Two taper roller bearings carry the roll spindle of a gripper, in one steel housing bored to 80 mm. This part keeps their outer rings 64 mm apart. The faces it touches are flat rings, from 67.8 to 80 mm in diameter, and the rollers end 1 mm short of them, about 68 mm across. A 50 mm spindle turns slowly through the middle, 90° each way. Under the load's bending moment the bearings press the outer rings towards each other with about 5 kN. The space is greased and sealed. The part is slid in by hand from one end of the housing, after the first bearing. Production is 20 a year.

The spacer is a plain ring in compression and touches nothing that moves. Aluminium 6061-T6 is strong enough and quick to turn from tube.

The outside is 79.9 mm, which slides into the 80 mm bore by hand and still keeps the ring central. The bore is 72 mm: about 2 mm a side clear of the rollers, and far from the 50 mm spindle.

The length is 64 mm, with both faces turned square so that the outer rings do not tilt. Chamfers of 0.5 mm at all four edges help it enter and keep burrs off the bearings.

Inside the chamfers each face bears on a ring from 73 to 78.9 mm, about 700 mm². The 5 kN thrust gives 7 MPa, far below what the alloy stands.

The model, in build123d:

```python
"""Bearing spacer."""

from build123d import *

LEAD_IN = 0.5
BEARING_W = 20
FRONT_BEARING_Y, REAR_BEARING_Y = 34, -70  # the cones' back faces
SPACER_L, SLEEVE_D, SPACER_BORE = FRONT_BEARING_Y - REAR_BEARING_Y - 2 * BEARING_W, 79.9, 72


def outline(corners):
    """A face from corners (x, y) or (x, y, radius)."""
    with BuildSketch() as sketch:
        turn = sum(a[0] * b[1] - a[1] * b[0] for a, b in zip(corners, [*corners[1:], corners[0]]))
        Polygon(*[c[:2] for c in corners][::1 if turn > 0 else -1], align=None)
        for x, y, r in (c for c in corners if len(c) == 3):
            fillet(sketch.vertices().sort_by_distance((x, y, 0))[0], r)
    return sketch.sketch


def turn(profile):
    """Revolves (radius, z) corners about z."""
    revolve(Plane.XZ * outline(profile), Axis.Z)


def ring(outside, inside, length, z=0):
    """Profile of a bush with lead-ins at both ends."""
    r, b, c = outside / 2, inside / 2, LEAD_IN
    return [(b + c, z), (r - c, z), (r, z + c), (r, z + length - c), (r - c, z + length), (b + c, z + length), (b, z + length - c), (b, z + c)]


with BuildPart() as spacer:
    turn(ring(SLEEVE_D, SPACER_BORE, SPACER_L))

result = spacer.part
```
